A cam turns the grating of a spectrophotometer through this lever, which swings 28 degrees about an 8 mm shaft. Seen from above, with the shaft's axis as datum, the cam follower sits 86 mm out at 0 degrees: a 4 mm shank 1.3 mm long, then an M3 thread with washer and nut. A 4 mm grooved pin for the return spring sits 25 mm out at 90 degrees. A 24 mm hub above has three M3 threads on an 8 mm radius, at 103.3, 223.3 and 343.3 degrees. The spring pulls with up to 3 N, so the follower presses on the cam with about 0.9 N. There, 0.058 mm is an error of 1 nm. The follower is eccentric and trims 1.3 degrees either way. Between the cams above and the instrument's base below, lever and screw heads have 10.5 mm of height. We need 3,000 a year.

Stiffness in its own plane decides this part, since bending reads as a wavelength error. In 2 mm aluminium, even a strip 10 mm wide all along would bend only 0.9 x 86³ / (3 x 70,000 x 167) = 0.016 mm, about 0.3 nm. The arm is wider than that, tapering from a 26 mm hub to 10 mm round ends.

At 2 mm the sheet is also thicker than the follower's 1.3 mm shank, so the nut clamps the arm and not the shoulder. The follower's hole is 4.1 mm, which lets it turn for trimming. The spring pin's is 3.96 mm, for a press fit. The hub screws have 3.2 mm holes. Their 0.1 mm of play at 8 mm radius is 0.7 degrees, within the trim. A flat 5052 blank is laser cut, its holes are finished to size, and it is tumbled.

CAD program (OpenSCAD, mm):

```openscad
// Grating arm.

$fn = 96;

KNOB = [-124, 118];
BEAM_Y = 103;
PATH = 80;
FOLD = 24;
REACH = 100;
GROOVE_NM = 1e6 / 1200;
HIGH_NM = 1020;
SET_NM = 550;
EXIT_SLIT = [0, BEAM_Y];
FOCUSER = polar(REACH, 180, EXIT_SLIT);
GRATING = polar(PATH, FOLD, FOCUSER);
BORE = 8;
HUB_D = 24;
HUB_SCREW_R = 8;
HUB_SCREW_ANGLES = [60, 180, 300];
PIN_HOLE = 3.96;
ARM_T = 2;
ARM_L = 88;
ARM_START = 10.5;
ARM_TAIL = 25;
ECCENTRIC = 2;
FOLLOWER_HOLE = 4.1;
ARM_SCREW_HOLE = 3.2;

GRATING_ANGLE = 225 - grating_tilt(SET_NM);
ARM_ANGLE = arm_angle(SET_NM);
STEM_FLAT_ANGLE = GRATING_ANGLE + 180;
ARM_PINS = [[ARM_L - ECCENTRIC, 0], [0, ARM_TAIL]];

function polar(r, angle, about = [0, 0]) = about + r * [cos(angle), sin(angle)];

function bearing(a, b) = atan2(b[1] - a[1], b[0] - a[0]);

// The grating equation, with 90 - 2 FOLD degrees between the two beams.
function grating_tilt(nm) = asin(nm / (2 * GROOVE_NM * cos(45 - FOLD)));

function arm_angle(nm) =
    bearing(GRATING, KNOB) + ARM_START + grating_tilt(HIGH_NM) - grating_tilt(nm);

function hub_screws(turn = 0) =
    [for (angle = HUB_SCREW_ANGLES) polar(HUB_SCREW_R, angle + turn)];

// The flat of a lever: a round hub with a tapered arm to each end.
module lever(hub_r, ends) {
    for (end = ends)
        hull() {
            circle(hub_r);
            translate(end) circle(5);
        }
}

module arm() {
    linear_extrude(ARM_T)
        difference() {
            lever(HUB_D / 2 + 1, ARM_PINS);
            circle(BORE / 2 + 0.1);
            for (screw = hub_screws(STEM_FLAT_ANGLE - ARM_ANGLE))
                translate(screw) circle(d = ARM_SCREW_HOLE);
            translate(ARM_PINS[0]) circle(d = FOLLOWER_HOLE);
            translate(ARM_PINS[1]) circle(d = PIN_HOLE);
        }
}

arm();
```
